This panel closes the front of a hand pipette, frames its display window and guides the volume lock. Heights are from the handle's foot, depths forward of the plunger axis.

- **Handle:** its side strips end at depth 9.6 from height 52 up; below, their edges curve forward and meet under the panel at height 27. Inside, cheeks 20.2 mm apart at height 46 and 20.8 at 76 have grooves 0.8 mm deep, with front walls at depth 5.4 and 5.7.
- **Bridge:** fixed toes at ±6.4 mm, reaching forward to depth 14, heights 70.1–73.5; they can set the panel's height. Its ears, level with the toes, lie in the handle's grooves from depth 1.5 to 5.5. They must stay down while the pipette's lower part is unscrewed; the rear grip, caught under the handle's hook band, has arms over them for this.
- **Window:** 7.6 × 22 mm from height 49.5, face at depth 18, 1.1 mm thick. Barbs at ±2.7 mm catch just behind its top and 5 mm behind its bottom.
- **Lock slider:** a 3 mm neck, its top at 77.6, joins an outer pad to a 4.6 mm wide shoe, 1.7 mm apart. It rises 2.5 mm to unlock. Nubs at ±3.3 mm, depth 9.9, height 74.65 need a click of 3–4 N and a push home at both ends.
- **Ejector key:** descends behind the panel to 78.5.

Steam at 121 °C, ethanol wiping; 50,000 yearly.

Most of this panel's work is done by small springs: barbed arms and two leaves for the lock. PP bends repeatedly and stands steam and ethanol, and injection moulding forms them with the 1.4 mm shell.

- **Holding:** four arms, 4.5 mm wide and 0.9 to 1.1 mm thick, catch in the handle's grooves. The upper pair lies 0.1 mm over the bridge and two lugs stand 0.05 mm under its toes, so the panel cannot slide up or down. It cannot hold the bridge down in turn, as nothing on the handle stops the two from rising together; the rear grip's arms must do that.
- **Slider track:** the wall there is 1.5 mm thick, which leaves 0.1 mm on each side between pad and shoe. The 3.2 mm slot opens into the window's aperture. The shoe enters there, and the window then shuts it in. The slot's upper end, at 80.1 mm, stops the slider after 2.5 mm.
- **Click:** each leaf is 1.2 mm thick at its ridge, and the nub bends it about 0.4 mm at 7 mm from the root. Strain is 1.5 × 1.2 × 0.4/7² = 1.5%. The ridge's 35° flanks press the nub home at either end.
- **Window:** two ledges run 5 mm back for its lower barbs.

The model, in build123d:

```python
"""Front panel."""

from functools import cache
from math import cos, pi, radians, sin, tan
from build123d import *

DRAFT = 0.6
SLOPE = tan(radians(DRAFT))
PLAY = 0.2  # across a running fit
SEAM = 0.1
WALL = 1.4
BARB, BARB_L, ARM_T, ARM_W = 0.4, 1.4, 0.9, 4.5
EJECT = 6
UNLOCK = 2.5
PANEL_ROWS = [(24, 11.8, 15.4, 12), (37, 12.2, 17.4, 12), (50, 12.4, 18.5, 12), (63, 12.4, 19, 12), (76, 12.4, 19, 12), (89, 12.3, 18.8, 12)]
STRIP_FRONT = -9.6
FRONT_EDGE = [(-19, 25.3), (-11.5, 32), (STRIP_FRONT, 35), (STRIP_FRONT, 52)]
TOP_EDGE = [(STRIP_FRONT, 90), (STRIP_FRONT, 99.5), (-8, 100.5), (5, 102), (28, 102.8), (42, 100.4)]
FLOOR_H = 9
CHEEK_X = 9.7
GROOVE_Y = -3.5
GROOVE_W = 3
PANEL_H = 85
UPPER_ARMS_H = 75.85  # they lie over the bridge's ears, and keep the panel from sliding down
PANEL_ARMS_H = (46, UPPER_ARMS_H)
PANEL_ROOT_Y = -10.8
CAP_H = 104
WINDOW_H, WINDOW_L, WINDOW_W, WINDOW_Y, WINDOW_T = 49.5, 22, 7.6, -18, 1.1
WINDOW_BARB_X = 2.7
WINDOW_LEDGE_W = 1.2
WINDOW_ARM_L = 5
TRACK_Y, LAND_Y, WINDOW_TOP = -18.4, WINDOW_Y + WINDOW_T, WINDOW_H + WINDOW_L
SLIDER_H = WINDOW_TOP + SEAM
SLIDER_L = 8.8
SLIDER_Y = -20.2
NECK_W = 3
NECK_L = 6
SHOE_W = 4.6
SHOE_TOP = 81
PAWL_H = 74.65
NUB_X, NUB_Y, RIDGE_H = 3.3, -9.9, PAWL_H + UNLOCK / 2
CLICK, RIDGE_FLAT, RIDGE_SLOPE, LEAF_T, LEAF_W = 0.5, 1.5, tan(radians(35)), 1.2, 3.2
SKIRT_H = 84.5
BRIDGE_H = 70.1
TOE_X = 6.4
TOE_Y = -12.7
CUT, KEEP = Mode.SUBTRACT, Mode.INTERSECT


def prism(plane, points, start, end, taper=0, mode=Mode.ADD):
    """Extrudes a polygon between two offsets of a plane."""
    with BuildSketch(plane.offset(start)) as outline:
        Polygon(*points, align=None)
    extrude(outline.sketch, end - start, dir=plane.z_dir, taper=taper, mode=mode)


def rectangle(us, vs):
    (left, right), (low, high) = sorted(us), sorted(vs)
    return [(left, low), (right, low), (right, high), (left, high)]


def block(xs, ys, hs, taper=0, mode=Mode.ADD):
    prism(Plane.XY, rectangle(xs, ys), *hs, taper, mode)


def mirrored(points):
    return points + [(-x, y) for x, y in reversed(points)]


def fullness(a, b):
    """The housing's ovals are squarer the longer they are."""
    return 2 + 0.4 * abs(a - b) / min(a, b)


def oval(plane, half, front, back):
    points = []
    for k in range(3, 35):
        c, s = cos(k * pi / 16), sin(k * pi / 16)
        deep = back if s > 0 else front
        n = fullness(half, deep)
        r = (abs(c) ** n + abs(s) ** n) ** (-1 / n)
        points.append(plane.from_local_coords((half * r * c, deep * r * s)))
    return Wire([Edge.make_spline(points, periodic=True, parameters=list(range(33)))])


def body(rows, inset=0):
    return Solid.make_loft([oval(Plane.XY.offset(h), *(size - inset for size in sizes)) for h, *sizes in rows])


def opening(lower, upper, corners, centre):
    """All that lies on one side of the white strip; it widens to both sides, for draft."""
    with BuildLine() as edge:
        Bezier(*lower)
        Line(lower[-1], upper[0])
        Bezier(*upper)
        Polyline(upper[-1], *corners, lower[0])
    wide = edge.wire().scale(1.018, about=centre)
    return Solid.make_loft([Plane.YZ.offset(-30) * wide, Plane.YZ * edge.wire(), Plane.YZ.offset(30) * wide], ruled=True)


@cache
def front_opening():
    return opening(FRONT_EDGE, TOP_EDGE, [(42, 130), (-40, 130), (-40, 25)], (-35, 125))


def widened(size, h):
    """A half size of the handle's inside at height h."""
    return size + SLOPE * (h - FLOOR_H)


def snap_arms(heights, root_y, way):
    """Arms that pass inside the strips, along y in that way, and catch in their grooves."""
    for h in heights:
        x = widened(CHEEK_X, h - ARM_W / 2) - 0.05
        y = GROOVE_Y - way * (widened(GROOVE_W / 2, h - ARM_W / 2) - 0.05)
        outline = [(x - ARM_T - 0.2, root_y), (x, root_y), (x, y), (x + BARB + 0.05, y), (x + BARB + 0.05, y + way * 0.3),
                   (x - 0.1, y + way * BARB_L), (x - ARM_T, y + way * BARB_L)]
        for side in (1, -1):
            prism(Plane.XY, [(side * u, v) for u, v in outline], h - ARM_W / 2, h + ARM_W / 2)


def window_outline(grow, front):
    """The window's seat: its sides lean in."""
    half, lean = WINDOW_W / 2 + grow, 0.3
    with BuildPart() as seat:
        with BuildSketch(Plane.XZ.offset(-front)):
            with Locations((0, WINDOW_H + WINDOW_L / 2)):
                RectangleRounded(2 * half, WINDOW_L + 2 * grow, 0.8)
        extrude(amount=front - LAND_Y)
        prism(Plane.XY, mirrored([(half, SLIDER_Y), (half, WINDOW_Y), (half - lean, LAND_Y)]), WINDOW_H - 1, WINDOW_TOP + 1, mode=KEEP)
    return seat.part


land, crest = WINDOW_W / 2, NUB_X - CLICK
foot = crest + RIDGE_SLOPE * (LEAF_W - RIDGE_FLAT) / 2
leaf = [(crest, RIDGE_FLAT / 2), (foot, LEAF_W / 2), (crest + LEAF_T, LEAF_W / 2)]
leaf += [(x, -h) for x, h in reversed(leaf)]
with BuildPart() as panel:
    add(body(PANEL_ROWS))
    prism(Plane.YZ, [(-25, PANEL_H - 0.6), (25, PANEL_H + 1), (25, CAP_H), (-25, CAP_H)], -20, 20, mode=CUT)
    chamfer(panel.faces().sort_by(Axis.Z)[-1].edges(), 0.6)
    add(body(PANEL_ROWS, WALL), mode=CUT)
    add(Pos(0, -SEAM) * front_opening(), mode=KEEP)
    block((-land, land), (LAND_Y - 0.8, LAND_Y), (WINDOW_H - 1, SKIRT_H - EJECT - SEAM))
    block((-land, land), (LAND_Y, LAND_Y + 2), (WINDOW_H - 1, SKIRT_H - EJECT - SEAM), mode=CUT)
    block((-SHOE_W / 2, SHOE_W / 2), (LAND_Y - 0.8, LAND_Y), (WINDOW_TOP, SHOE_TOP + UNLOCK))
    block((-5, 5), (SLIDER_Y, TRACK_Y), (WINDOW_TOP, SLIDER_H + SLIDER_L + UNLOCK + PLAY), mode=CUT)
    add(window_outline(0.03, SLIDER_Y), mode=CUT)
    block((-(NECK_W + PLAY) / 2, (NECK_W + PLAY) / 2), (SLIDER_Y, LAND_Y + 1), (WINDOW_TOP, SLIDER_H + NECK_L + UNLOCK), mode=CUT)
    for side in (1, -1):
        with BuildSketch(Plane.XZ.offset(-LAND_Y + 0.3)):  # ridged leaves: at either end of its way their flanks press the slider home
            Polygon(*[(side * x, RIDGE_H + h) for x, h in leaf[::side]], align=None)
        extrude(amount=NUB_Y + 1 - LAND_Y, dir=(0, 1, 0), taper=DRAFT)
        x = side * WINDOW_BARB_X  # ledges for the window's barbs
        prism(Plane.XZ, rectangle((x - WINDOW_LEDGE_W / 2, x + WINDOW_LEDGE_W / 2), (WINDOW_H - 2, WINDOW_H - 0.03)), 0.3 - LAND_Y, -LAND_Y - WINDOW_ARM_L, DRAFT)
    with BuildPart():  # lugs under the bridge's toes keep the panel from sliding up
        for side in (1, -1):
            prism(Plane.XZ, rectangle((side * (TOE_X - 0.9), side * (TOE_X + 0.9)), (BRIDGE_H - 2.5, BRIDGE_H - 0.05)), -LAND_Y, -TOE_Y - 0.6, DRAFT)
        add(body(PANEL_ROWS, WALL / 2), mode=KEEP)
    snap_arms(PANEL_ARMS_H, PANEL_ROOT_Y, 1)

result = panel.part
```
